This part closes the hatch in the top plate of a drone's hub and carries the electronics under a canopy. From the hub's centre, the hatch is a hexagon 128 mm across flats, with flats at y ±64, cut off at x ±66; four M3 threads lie at (±61.5, ±35.5), and a gasket limits the part to a hexagon of 162 mm across flats. Inside the gasket, the 5.7 mm heads of four screws stand on the plate at (±76, ±12). It carries an autopilot 44 × 94 mm in the middle, its length along y, and beside it at x ±41 two radios, 28 × 54 mm, that give off 1 and 3 W. A 25 mm fan, held by two M2.5 screws on a 20 mm square, must move air between canopy and hub, and four bundles of leads with plugs up to 12 × 4 mm pass through. One is needed per aircraft, 150 a year.

The radios' 4 W settles the material: aluminium spreads their heat, where a plastic sheet would leave it under them. It is 5052, 1.5 mm thick, laser cut flat and anodised.

The outline is a hexagon of 151 mm across flats, cut off at x ±72. It overlaps the hatch by 11.5 mm at the flats and 6 mm at the ends, stays inside the gasket, and ends 1.15 mm short of the screw heads at x ±76.

Everything that passes through has to lie both over the hatch and beside the devices. Four 13 mm holes at (±14, ±55) clear the autopilot's ends by 1.5 mm. The fan sits at (37, −42), 2.5 mm from both autopilot and radio, over a 22 mm hole. Three more holes of that size, at the mirrored places, let the air come back; with the fan's hole alone it could hardly circulate. The fan's two screws thread straight into the sheet.

The part in build123d (millimetres):

```python
"""Avionics tray. Shuts the hatch and spreads the radios' heat. A fan drives the canopy's air into the hub; it comes back through three windows."""

import math
from build123d import *

ARMS = 6
M3_CLEAR = 3.2
GROMMET_HOLE = 13
TRAY = (151, 72)
TRAY_T = 1.5
TRAY_SCREW_R = 71
FAN_AT = (37, -42)
FAN_PITCH = 20
FAN_BORE = 22
TOP_GROMMETS = [(x, y) for y in (-55, 55) for x in (-14, 14)]


def outline(*corners):
    """A face through corners (u, v) or (u, v, radius)."""
    with BuildSketch() as s:
        Polygon(*[c[:2] for c in corners], align=None)
        for c in corners:
            if len(c) > 2:
                fillet(s.vertices().sort_by_distance((c[0], c[1], 0))[0], c[2])
    return s.sketch


def discs(d, places=((0, 0),)):
    with BuildSketch() as s:
        with Locations(*places):
            Circle(d / 2)
    return s.sketch


def grid(du, dv, u=0, v=0):
    return [(u + i * du / 2, v + j * dv / 2) for i in (-1, 1) for j in (-1, 1)]


def polar(angle, r, t=0):
    a = math.radians(angle)
    return (r * math.cos(a) - t * math.sin(a), r * math.sin(a) + t * math.cos(a))


def along(axis, sketch, start, end, mode=Mode.ADD):
    """Extrudes a sketch along x (drawn in y, z), y (in x, z) or z (in x, y)."""
    plane, way = {"x": (Plane.YZ, Vector(1, 0, 0)), "y": (Plane.XZ, Vector(0, 1, 0)), "z": (Plane.XY, Vector(0, 0, 1))}[axis]
    extrude(sketch.moved(Location(way * start) * plane.location), abs(end - start), dir=way * math.copysign(1, end - start), mode=mode)


def cut(axis, sketch, start, end):
    along(axis, sketch, start, end, Mode.SUBTRACT)


ARM_ANGLES = [k * 360 / ARMS for k in range(ARMS)]
TRAY_SCREWS = [polar(a, TRAY_SCREW_R) for a in (30, 150, 210, 330)]
FAN_SCREWS = grid(FAN_PITCH, FAN_PITCH)[::3]


def hexagon(flats, r):
    return outline(*[(*polar(a, flats / 2 / math.cos(math.radians(30))), r) for a in ARM_ANGLES])


def hatch(flats, half):
    with BuildSketch() as s:
        add(hexagon(flats, 16))
        Rectangle(2 * half, flats, mode=Mode.INTERSECT)
        fillet([v for v in s.vertices() if abs(v.X) > half - 1e-4], 6)
    return s.sketch


x, y = FAN_AT
with BuildPart() as p:
    along("z", hatch(*TRAY), 0, TRAY_T)
    cut("z", discs(M3_CLEAR, TRAY_SCREWS), 0, TRAY_T)
    cut("z", discs(GROMMET_HOLE, TOP_GROMMETS), 0, TRAY_T)
    cut("z", discs(FAN_BORE, grid(2 * x, 2 * y)), 0, TRAY_T)
    cut("z", discs(2.5, [(x + u, y + v) for u, v in FAN_SCREWS]), 0, TRAY_T)

result = p.part
```
